- What it does: hangs an 800 kg plate clamp on a crane hook and folds to either side.
- Hook: needs a round opening of at least 35 mm, in a section up to 16 mm thick.
- Datum: the hinge pin, 7.8 mm in diameter, lying along the clamp's plates.
- Fork round the pin: a 10.5 mm slot; its head is 19 mm thick, and its rounded top is 9 mm above the pin.
- Clamp plates: top edges 21 mm below the pin with the jaw shut, spanning 13 to 21 mm from the middle on each side. With 15 mm plate in the jaw, the pin sits about 14.5 mm lower.
- With the jaw shut, the eye must fold 90 degrees each way, then rest on a plate's edge. On 15 mm plate it meets the edge at about 50 degrees, and a further side pull levers the fork up and keeps the grip.
- Loads: 7.85 kN upright; 3.9 kN at the hook along the pin's axis.
- Outdoors, knocked about; 3,000 a year.

One forging combines a ring for the hook with a narrow tongue for the fork. The ring is 65 mm outside with a 38.5 mm opening, 14 mm thick, with rounded edges for the hook to sit on.

The tongue is machined to 10 mm for the 10.5 mm slot. Beside the bore it keeps about 12.4 × 10 mm: 7,850/124 = 63 MPa. The pull along the pin bends it far harder, to an estimated 520 MPa, so the eye is 42CrMo4, hardened and tempered to 38 HRC.

Two ears on the tongue stand 21 mm out from the middle. Folded 90 degrees with the jaw shut, an ear points down and meets the plate's edge, 21 mm below the pin. The shoulders start 10.5 mm above the pin, 1.5 mm clear of the fork.

A 7 mm web joins ring and tongue with blended corners, and the flat parting keeps the dies simple.

CAD program (CadQuery, mm):

```python
"""Eye."""

from math import radians, tan
import cadquery as cq

DRAFT, EDGE_R = 5, 1.5  # of the forgings
HINGE_D = 8
SLOT_W = 10.5
EYE_UP, EYE_D, EYE_BORE, EYE_R = 48.5, 65, 38.5, 3.5  # the bore takes a 1 t hoist hook
WEB_W, WEB_UP, WEB_STOCK, BLEND_R = 53, 10.5, 2, 4
EYE_T, WEB_T = 14, 7
TONGUE_W, TONGUE_ROOT, TONGUE_R = SLOT_W - 0.5, 13.5, 2.5
TONGUE = [(-7.5, 0, 0), (25, 0, 0), (25, 4, 0), (16.5, 21, 4), (11, 21, 3), (10, 10.5, 3), (-6.5, 10, 6)]  # (up, out)


def outline(corners):
    points = [c[:2] for c in corners]
    sketch = cq.Sketch().polygon(points + points[:1])
    for x, y, radius in corners:
        if radius:
            sketch = sketch.reset().vertices(cq.selectors.NearestToPointSelector((x, y, 0))).fillet(radius)
    return sketch.reset()


def blend(body, lump, radius):
    """Join a lump to the body and fillet the edges where they meet."""
    old = cq.Compound.makeCompound(body.edges().vals() + lump.edges().vals())

    def is_new(edge):
        return cq.Vertex.makeVertex(*edge.positionAt(0.5).toTuple()).distance(old) > 1e-3

    return body.union(lump).edges().filter(lambda edge: edge.Center().z > 0.01 and is_new(edge)).fillet(radius)


def eye_forging():
    """The half in front of the parting: ring, web and eared tongue, blended."""
    lean, out, bore, side = EYE_T / 2 * tan(radians(DRAFT)), EYE_D / 2, EYE_BORE / 2, WEB_W / 2
    ring = (
        cq.Workplane("YZ", origin=(0, EYE_UP, 0))
        .placeSketch(outline([(bore, 0, 0), (out, 0, 0), (out - lean, EYE_T / 2, EYE_R), (bore + 1.5 * lean, EYE_T / 2, EYE_R)]))
        .revolve(360, (0, 0, 0), (0, 1, 0))
    )

    foot, top = WEB_UP - WEB_STOCK, EYE_UP - 2 * BLEND_R
    web = (
        cq.Workplane("XY")
        .placeSketch(outline([(-side, foot, WEB_STOCK), (side, foot, WEB_STOCK), (side, top, 0), (-side, top, 0)]))
        .extrude(WEB_T / 2, taper=DRAFT)
        .faces(">Z")
        .edges("not >Y")
        .fillet(EDGE_R)
        .cut(cq.Workplane("XY", origin=(0, EYE_UP, -WEB_T)).circle(bore + EYE_R).extrude(2 * WEB_T))
    )

    # the flanks of the tongue lean in from its root at the parting
    reach = EYE_D / 2
    root, slope = TONGUE_ROOT / 2, reach * tan(radians(DRAFT))
    flanks = (
        cq.Workplane("XZ")
        .polyline([(-root - slope, -reach), (root + slope, -reach), (root - slope, reach), (slope - root, reach)])
        .close()
        .extrude(EYE_D, both=True)
    )
    tongue = (
        cq.Workplane("YZ", origin=(-TONGUE_ROOT, 0, 0))
        .placeSketch(outline(TONGUE))
        .extrude(2 * TONGUE_ROOT)
        .intersect(flanks)
        .edges()
        .filter(lambda edge: edge.Center().z > 1 and abs(edge.Center().x) > 1)
        .fillet(TONGUE_R)
    )

    eye = ring
    for lump, radius in (web, BLEND_R), (tongue, TONGUE_R):
        eye = blend(eye, lump, radius)
    return eye


cheeks = (
    cq.Workplane("XY", origin=(0, WEB_UP - EYE_D, 0))
    .rarray(TONGUE_W + WEB_W, 1, 2, 1)
    .box(WEB_W, EYE_D, EYE_D, centered=(True, False, True))
)
hinge = cq.Workplane("YZ", origin=(-WEB_W / 2, 0, 0)).circle(HINGE_D / 2).extrude(WEB_W)

result = eye_forging().mirror("XY", union=True).cut(cheeks).cut(hinge)
```
